A flat seal is needed between the cast body of an outdoor camera head and its removable lid.

- Origin on the head's pan axis, x forward. The lid's edge runs at y ±84 from x -85 to 41, and at x -87 and 63 from y -66 to 66; the corners between are rounded 10 and 25 mm.
- The head's opening is 140 x 146 mm with 22 mm corners, centred on x -12.
- Four M4 screws at x -22 ±42, y ±78 pull the lid down on steel spacers, 6 mm across and 1 mm high.
- The lid is aluminium, 8 mm thick on the seal and 5 mm over the opening, held only at those screws, so the seal mustn't push hard.
- Rain from above; opened for service.
- 100 a year.

Solid rubber would need so much force that the lid would lift between its four screws. Closed-cell foam gives way easily and still keeps water out.

The spacers fix the closed gap at 1 mm. Foam 1.5 mm thick is then squeezed by (1.5 - 1) / 1.5 = 33% at the screws, which leaves some in hand where the lid bows.

I cover the whole land from the lid's edge to the opening, because at the two ends it is only about 5 mm wide. The holes are 6 mm, the same as the spacers, so the foam holds these in place while the lid goes on. Around them 2 mm of foam remains inside and 3 mm outside. A laser cuts the outline from sheet, with no cutting die to pay for at 100 a year.

CAD program (CadQuery, mm):

```python
"""Head gasket. Closed-cell foam, soft enough for the lid to stay flat between its screws."""

import math
import cadquery as cq

TILT_BACK = 22
TILT_Z = 758
CAST_DRAFT = 1
BODY_X = -12
BODY_L = 144
BODY_W = 150
BODY_LOW = 664
BODY_TOP = TILT_Z + 65
BODY_CORNER = 24
PAD_D = 118
PAD_Y = 84
HEAD_FOAM_T, HEAD_SPACER = 1.5, (4.3, 6)  # the lid's gasket when free; bore and outside of the spacers that limit its squeeze
SIDES = (1, -1)


def tan(degrees):
    return math.tan(math.radians(degrees))


def four(x, y):
    return [(x, y), (-x, y), (-x, -y), (x, -y)]


def outline(points, z):
    """A closed outline through corner points. The third number rounds that corner."""
    spots, corners = [cq.Vector(x, y) for x, y, _ in points], []
    for k, here in enumerate(spots):
        back, on = (spots[k - 1] - here).normalized(), (spots[(k + 1) % len(spots)] - here).normalized()
        size, half = points[k][2], back.getAngle(on) / 2
        cut = size / math.tan(half)
        corners.append((here + back * cut, here + (back + on).normalized() * (size / math.sin(half) - size), here + on * cut))
    plan = cq.Workplane("XY", origin=(0, 0, z)).moveTo(corners[-1][2].x, corners[-1][2].y)
    for start, middle, end in corners:
        plan = plan.lineTo(start.x, start.y).threePointArc((middle.x, middle.y), (end.x, end.y))
    return plan.close()


def head_lid_plan(z):
    end, pad = BODY_L / 2 + tan(CAST_DRAFT) * (BODY_TOP - BODY_LOW), PAD_D / 2 + 4
    halves = [[(side * pad - TILT_BACK, -side * PAD_Y, 10), (BODY_X + side * end, side * (18 - PAD_Y), 25), (BODY_X + side * end, side * (PAD_Y - 18), 25), (side * pad - TILT_BACK, side * PAD_Y, 10)] for side in SIDES]
    return outline(halves[0] + halves[1], z)


head_opening = (
    cq.Workplane("XY", origin=(BODY_X, 0, BODY_TOP))
    .rect(BODY_L - 4, BODY_W - 4)
    .extrude(HEAD_FOAM_T)
    .edges("|Z")
    .fillet(BODY_CORNER - 2)
)

spacer_holes = (
    cq.Workplane("XY", origin=(-TILT_BACK, 0, BODY_TOP))
    .pushPoints(four(42, PAD_Y - 6))
    .circle(HEAD_SPACER[1] / 2)
    .extrude(HEAD_FOAM_T)
)

gasket = (
    head_lid_plan(BODY_TOP)
    .extrude(HEAD_FOAM_T)
    .cut(head_opening)
    .cut(spacer_holes)
)

result = gasket
```
